We need the fixed foot of a 291 kg robot arm, 1,500 a year. Heights run from its underside, x forward from the vertical axis.

- Floor plate: M16 threads at (±150, ±150), 10 mm pins at (0, ±161).
- On top, a reducer flange 199 mm across rests at 230. It has nine M12 threads at radius 75, in threes 20° apart about 60°, 180° and 300°. Turning parts come down to 237.
- A 63 mm cable pipe rises on the axis. Its flange, 100 across, is held from below by five M5 screws at radius 43: at 90°, 180°, 270° and ±15°.
- A connector plate, 196 × 160, closes the rear at x = −150, centred at 110. Its gasket leaves 160 × 124 open. Six M6 screws hold it, at y = ±89 and heights 45, 110 and 175. The site's earth lead has an M6 thread of its own beside it, at y = −108 and height 60.
- A stop post, 22 across and 40 long, stands at (137, 0) with its top at 251 and takes 40 kN sideways.
- An 8 mm gauge pin enters the rim from above at radius 132 and 142°, to set the axis to zero.

Loads are 2,450 Nm about the axis and 3,060 Nm tipping. Old grease from the reducer must drain outside. IP54.

The foot must be stiff, hollow for cables and closed to splashes. Its weight isn't lifted by any joint, so it is ductile cast iron, EN-GJS-500-7, sand-cast round one core that forms the hollow and the rear window.

The body is a cone, 340 mm across at the bottom and 304 at the top, with 20 mm walls, on a foot 343 square. At the foot it leaves the four anchor heads free. Tipping square to the foot puts 3,060 / 0.3 / 2 = 5.1 kN on each of the two anchors that it pulls. Over a corner it pulls one anchor with 3,060 / 0.424 = 7.2 kN, still little for an M16.

The roof is 25 mm thick under the reducer, which centres in a 199 H7 seat 5 deep. Its nine bolts come from below and share 2,450 / 0.075 / 9 = 3.6 kN each. The rim ends at 235, 2 mm under the turning parts.

The post's socket is 24 deep, more than the 16 that stands out, so the casting takes the blow and the M5 screw only keeps the post in. The blow lands 9 mm above the rim and presses the socket's mouth with 40,000 × (6 × 9 + 4 × 24) / (22 × 24²) = 473 MPa, which pulls the iron beside the hole about as hard. Grey iron tears at about 250 MPa. The ductile iron yields at 300 MPa in a section this thick, and gives a little until the upper 15.2 mm of the socket and the lower 8.8 mm press evenly on the post, with 40,000 / 22 / (15.2 − 8.8) = 284 MPa. So the post's fit is checked after a crash. The iron on each side of the socket takes half of that pull. The plain cone would leave 3 mm on the outside, with 284 × 22 / 2 / 3 = 1,041 MPa. A boss 48 across leaves 13 mm there, with 240 MPa. It runs down the cone until it fades into it, so that the pattern still comes out of the sand. A shallow sump round the pipe leads grease through an 8 mm hole to an M16 plug in the side.

The part in CadQuery (millimetres):

```python
"""Base, of ductile iron EN-GJS-500-7."""

from math import cos, radians, sin, tan
import cadquery as cq


class Sizes(dict):
    """A group of named sizes."""

    def __getattr__(self, name):
        return self[name]


def polar(radius, angle, about=(0, 0)):
    return about[0] + radius * cos(radians(angle)), about[1] + radius * sin(radians(angle))


def bolt_circle(d, count, first=0, about=(0, 0)):
    return [polar(d / 2, first + 360 * k / count, about) for k in range(count)]


def grid(us, vs):
    return [(u, v) for u in us for v in vs]


def both(v):
    return -v, v


CENTRE = [(0, 0)]
DRAFT = 1.5
STOCK = 3
LEAD_IN = 0.5
ZERO_PIN = 8
DRILL_POINT = 140
PITCH = {3: 0.5, 4: 0.7, 5: 0.8, 6: 1, 8: 1.25, 10: 1.5, 12: 1.75, 16: 2}
CLEAR = {3: 3.4, 4: 4.5, 5: 5.5, 6: 6.6, 8: 9, 10: 11, 12: 13.5, 16: 18}
COUNTERBORE = {3: 6.5, 4: 8, 5: 10, 6: 11, 8: 15, 10: 18, 12: 20, 16: 30}
GROOVE_DEPTH = 1.55
GROOVE_WIDTH = 2.8
J1_RV = Sizes(carrier=199, out_screw=12, out_holes=[polar(75, a + b) for a in (60, 180, 300) for b in (-20, 0, 20)])
O_RINGS = Sizes(j1=90, pipe=68)  # bores; each ring lies between the grease and the bolt holes
BASE = Sizes(foot=343, foot_high=25, corner=26, anchors=grid(both(150), both(150)), bottom_d=340, top_d=304, top=235, step=200, wall=20,
             rear=-150, rear_half=112, roof=205, seat=230, window=(160, 124), window_z=110, stop=(137, 0), stop_boss=48, dowels=grid([0], both(161)),
             foot_holes=grid(both(122), both(160)), roof_holes=bolt_circle(222, 4, 45), earth=(-108, 60))
PANEL = Sizes(screws=grid(both(89), (45, 110, 175)))
J1_PIPE = Sizes(bore=56, tube=63, pcd=86)
J1_DRAIN = Sizes(sump=(84, 4), drop=(-16, 34), z=217.5, face=145, plug=16)
BASE_BRACKET = Sizes(screws=[polar(J1_PIPE.pcd / 2, a) for a in both(15)])
J1_STOP = Sizes(sleeve=22, socket=24, screw=5, thread=8)
J1_ZERO = polar(132, 142)


def sink(plane, top, bottom, points, profile):
    """A round feature at each point; its profile is (diameter, depth)."""
    way = 1 if bottom > top else -1
    cutter = (
        cq.Workplane("XZ")
        .polyline([(d / 2, way * depth) for d, depth in profile])
        .close()
        .revolve(360, (0, 0, 0), (0, 1, 0))
        .val()
    )
    return (
        cq.Workplane(plane)
        .workplane(offset=top)
        .pushPoints(points)
        .eachpoint(lambda place: cutter.moved(place), True)
    )


def tip(d):
    return d / 2 / tan(radians(DRILL_POINT / 2))


def bored(plane, top, bottom, d, points=CENTRE):
    deep = abs(top - bottom)
    return sink(plane, top, bottom, points, [(0, 0), (d, 0), (d, deep), (0, deep)])


def seat(plane, top, bottom, d, points=CENTRE, lead=LEAD_IN):
    """An H7 bore with its lead-in."""
    deep = abs(top - bottom)
    return sink(plane, top, bottom, points, [(0, 0), (d + 2 * lead, 0), (d, lead), (d, deep), (0, deep)])


def o_ring_groove(top, bottom, bore):
    deep = abs(top - bottom)
    inner = bore - 0.4
    outer = inner + 2 * GROOVE_WIDTH
    return sink("XY", top, bottom, CENTRE, [(inner, 0), (outer, 0), (outer, deep), (inner, deep)])


def drilled(plane, top, bottom, d, points=CENTRE):
    deep = abs(top - bottom) + LEAD_IN
    return sink(plane, top, bottom, points, [(0, 0), (d, 0), (d, deep), (0, deep + tip(d))])


def tapped(plane, top, bottom, screw, points=CENTRE, deep=None):
    length, core = abs(top - bottom), round(screw - PITCH[screw] + 0.001, 1)
    deep = deep or length + 2 * PITCH[screw]
    return sink(plane, top, bottom, points, [(0, 0), (screw, 0), (screw, length), (core, length), (core, deep), (0, deep + tip(core))])


def reamed(plane, top, bottom, d, points=CENTRE):
    length, core = abs(top - bottom), d - 0.2
    deep = length + 1
    return sink(plane, top, bottom, points, [(0, 0), (d, 0), (d, length), (core, length), (core, deep), (0, deep + tip(core))])


def base_radius(z):
    return (BASE.bottom_d + (BASE.top_d - BASE.bottom_d) * z / BASE.top) / 2


def base_rear(z):
    return BASE.rear - 3.5 - (BASE.step - z) * tan(radians(1.1))


def base_wing(z, inset=0):
    """The box that runs out of the cone to the connector face."""
    rear, half = base_rear(z) + inset, BASE.rear_half + (BASE.step - z) * tan(radians(3)) - inset
    x, y = polar(base_radius(z) - inset - 0.4, 107)
    return (
        cq.Sketch()
        .polygon([(x, y), (rear, half), (rear, -half), (x, -y), (x, y)])
        .vertices("<X")
        .fillet(12)
        .moved(cq.Location(cq.Vector(0, 0, z)))
    )


def base_shell(inset, bottom, step, top):
    cone = (
        cq.Workplane("XZ")
        .polyline([(0, bottom), (base_radius(bottom) - inset, bottom), (base_radius(top) - inset, top), (0, top)])
        .close()
        .revolve(360, (0, 0, 0), (0, 1, 0))
        .faces(">Z")
        .edges()
        .fillet(7)
    )
    behind = (
        cq.Workplane("XZ")
        .polyline([(base_rear(z) + inset + 1, z) for z in (-10, 300)] + [(-300, 300), (-300, -10)])
        .close()
        .extrude(200, both=True)
    )
    wing = (
        cq.Workplane("XY")
        .placeSketch(base_wing(bottom, inset), base_wing(step, inset))
        .loft(ruled=True)
        .faces(">Z")
        .edges("not >X")
        .fillet(3)
    )
    return cone.cut(behind).union(wing)


def base_body():
    shell = base_shell(0, 0, BASE.step, BASE.top + STOCK)
    boss = BASE.stop_boss / 2 + (BASE.top - BASE.foot_high) * tan(radians(DRAFT))  # its radius at the foot
    foot = (
        cq.Workplane("XY", origin=(0, 0, -STOCK))
        .placeSketch(cq.Sketch().rect(BASE.foot, BASE.foot).vertices().fillet(BASE.corner))
        .extrude(BASE.foot_high + 2 + STOCK, taper=DRAFT)
        .faces(">Z")
        .edges()
        .fillet(3)
    )
    # backs the stop post's socket, and fades into the cone further down, so that the pattern draws
    post = (
        cq.Workplane("XY", origin=(BASE.stop[0] / 2, 0, BASE.foot_high))
        .slot2D(BASE.stop[0] + 2 * boss, 2 * boss)
        .extrude(BASE.top + 2 - BASE.foot_high, taper=DRAFT)
    )
    return shell.union(foot).union(post)


def base_core():
    shell = base_shell(BASE.wall, -STOCK, BASE.step - BASE.wall, BASE.roof - 2)
    window = (
        cq.Workplane(cq.Plane(origin=(BASE.rear + 30, 0, BASE.window_z), xDir=(0, 1, 0), normal=(-1, 0, 0)))
        .placeSketch(cq.Sketch().rect(*BASE.window).vertices().fillet(10))
        .extrude(42, taper=DRAFT)
    )
    pipe = cq.Workplane("XY", origin=(0, 0, BASE.roof - 10)).circle(J1_PIPE.bore / 2).extrude(BASE.top + 35 - BASE.roof, taper=3)
    return shell.union(window).union(pipe)


PIPE_SCREWS = bolt_circle(J1_PIPE.pcd, 4)[1:]
J1_DRAIN_AT = (J1_DRAIN.z, J1_DRAIN.drop[0])  # (z, x)

b, drain, sump, stop_floor = BASE, J1_DRAIN, BASE.seat - J1_DRAIN.sump[1], BASE.top - J1_STOP.socket

# the casting, with its foot and top milled off
piece = (
    base_body()
    .cut(base_core())
    .intersect(cq.Workplane("XY").box(400, 400, b.top, centered=(True, True, False)))
)

# the foot and the underside of the roof
piece = (
    piece
    .cut(drilled("XY", b.foot_high + 2, -STOCK, 8, b.foot_holes))  # for the machining fixture
    .cut(bored("XY", b.roof - 3, b.roof, 176))
    .cut(o_ring_groove(b.roof, b.roof + GROOVE_DEPTH, O_RINGS.pipe))
    .cut(tapped("XY", b.roof, b.roof + 14, 5, PIPE_SCREWS + BASE_BRACKET.screws))
    .cut(reamed("XY", 0, 16, 10, b.dowels))
)

# the top
piece = (
    piece
    .cut(seat("XY", b.top, b.seat, J1_RV.carrier))
    .cut(bored("XY", b.seat, sump, drain.sump[0]))
    .cut(seat("XY", sump, b.roof - 3, J1_PIPE.tube))
    .cut(o_ring_groove(b.seat, b.seat - GROOVE_DEPTH, O_RINGS.j1))
    .cut(drilled("XY", b.seat, b.roof, CLEAR[J1_RV.out_screw], J1_RV.out_holes))
    .cut(tapped("XY", b.top, b.top - 13, 10, b.roof_holes, b.top - b.roof + 3))  # for the machining fixture, and plugged afterwards
    .cut(seat("XY", b.top, stop_floor, J1_STOP.sleeve, [b.stop]))
    .cut(tapped("XY", stop_floor, stop_floor - J1_STOP.thread, J1_STOP.screw, [b.stop]))
    .cut(reamed("XY", b.top, b.top - 12, ZERO_PIN, [J1_ZERO]))
    .cut(bored("XY", b.foot_high + 2, b.foot_high, COUNTERBORE[16], b.anchors))
    .cut(drilled("XY", b.foot_high, 0, CLEAR[16], b.anchors))
)

# the connector face
piece = (
    piece
    .cut(cq.Workplane("XY", origin=(b.rear - 8, 0, b.foot_high + 3)).box(8, 280, b.top + 7 - b.foot_high, centered=(False, True, False)))
    .cut(tapped("YZ", b.rear, b.rear + 10, 6, PANEL.screws))
    .cut(tapped("YZ", b.rear, b.rear + 12, 6, [b.earth]))
)

# grease outlet from the sump under the J1 reducer
piece = (
    piece
    .cut(drilled("XY", sump, drain.z, 8, [drain.drop]))
    .cut(bored("ZX", drain.face + 10, drain.face, 20, [J1_DRAIN_AT]))
    .cut(tapped("ZX", drain.face, drain.face - 20, drain.plug, [J1_DRAIN_AT], drain.face - drain.drop[1] - 2))
)

result = piece
```
